Each corner of a roller conveyor stands on an upright, and this part slides over the upright's lower end to set the height on an uneven floor.

- The upright is a channel 92 mm wide with 38 mm flanges, open inward. Its foot is 26 mm above the floor.
- It has five slots, 11 mm wide and 78 mm long, rising at 45 degrees, with centres every 54 mm from 69 mm above the floor. Two M10 bolts through two of them clamp the part.
- Another M10 bolt, fixed in the upright 69 mm above the floor, holds a brace outside this part and must pass through it at every height.
- A 5.7 mm foot plate lies underneath.
- Travel: at least 15 mm each way, without steps.
- Load: 5.4 kN down, a quarter of the 17.8 kN carried and the conveyor's own 3.9 kN.
- 800 a year.

To slide on a channel, the leg is a larger channel: 101.6 mm wide in 4 mm S235, which leaves 0.8 mm a side around the upright. It is laser cut, folded, welded to its foot and powder coated. Its flanges are 44.5 mm and its length 470.6 mm.

Two slots of the same size slant the opposite way to the upright's. Each bolt sits where two slots cross, and the crossing moves as the leg slides. From the set position this gives 20 mm of retraction and 76 mm of extension. Vertical slots for the same reach would run into each other at 54 mm spacing; the slanted ones keep 27 mm of steel between them.

A vertical slot, 107 mm long, passes the brace's bolt over the whole travel.

The slots don't lock by themselves, so clamping holds the load. Two bolts at about 25 kN and a friction of 0.15 hold 7.5 kN. That should be tested on painted faces.

The part in CadQuery (millimetres):

```python
"""Leg. Its two slots slant the other way, and cross two of the upright's at any height.

z = 0 is the leg's lower end, on top of the foot plate and RAIL_T above the floor; the heights in the constants count from the floor.
"""

import math

import cadquery as cq

IN = 25.4
RAIL_T = 5.7  # 4 gauge
FORM_T = 4
CLEAR = {4: 4.5, 5: 5.5, 6: 6.6, 8: 9, 10: 11, 12: 13.5, 20: 22}
SLOT_Z = 69
SLOT_PITCH = 54
SLOT_ANGLE = 45
SLOT_RUN, SLOT_SET = 34, 20  # along a slot from its middle: to a bolt at its end, and to the bolt as set
SLOT_WAY = cq.Vector(0, math.cos(math.radians(SLOT_ANGLE)), math.sin(math.radians(SLOT_ANGLE)))
LEG_W, LEG_FLANGE, LEG_TOP = 4 * IN, 1.75 * IN, 18.75 * IN
LEG_BOLT_AT = [cq.Vector(0, 0, SLOT_Z + k * SLOT_PITCH) + SLOT_WAY * SLOT_SET for k in (2, 3)]
LEG_UP, LEG_DOWN = (2 * SLOT_WAY.z * (SLOT_RUN + way * SLOT_SET) for way in (-1, 1))
LEG_HOLE_D, LEG_HOLE_X, LEG_HOLE_Z = 13.5, 19, 16.75 * IN
FROM_LEFT = (False, True, False)


def channel(depth, flange, t, length):
    """A formed channel: its back on the y axis, its toes toward +x."""
    inside = (
        cq.Workplane("XY", origin=(t, 0, 0))
        .box(flange, depth - 2 * t, length, centered=FROM_LEFT)
        .edges("|Z and <X")
        .fillet(t)
    )
    return (
        cq.Workplane("XY")
        .box(flange, depth, length, centered=FROM_LEFT)
        .edges("|Z and <X")
        .fillet(2 * t)
        .cut(inside)
    )


slanted_slots = (
    cq.Workplane("YZ")
    .pushPoints([(0, bolt.z + SLOT_WAY.z * SLOT_SET - RAIL_T) for bolt in LEG_BOLT_AT])
    .slot2D(2 * SLOT_RUN + 10, CLEAR[10], -SLOT_ANGLE)  # a bolt that is 10 across stops at each end of its run
    .extrude(FORM_T)
)
upright_slot = (
    cq.Workplane("YZ")
    .center(0, SLOT_Z + (LEG_DOWN - LEG_UP) / 2 - RAIL_T)  # passes the knee brace's bolt
    .slot2D(LEG_DOWN + LEG_UP + CLEAR[10], CLEAR[10], 90)
    .extrude(FORM_T)
)
flange_holes = (
    cq.Workplane("XZ")
    .center(FORM_T + LEG_HOLE_X, LEG_HOLE_Z - RAIL_T)
    .circle(LEG_HOLE_D / 2)
    .extrude(LEG_W, both=True)
)

result = (
    channel(LEG_W, LEG_FLANGE, FORM_T, LEG_TOP - RAIL_T)
    .cut(slanted_slots)
    .cut(upright_slot)
    .cut(flange_holes)
)
```
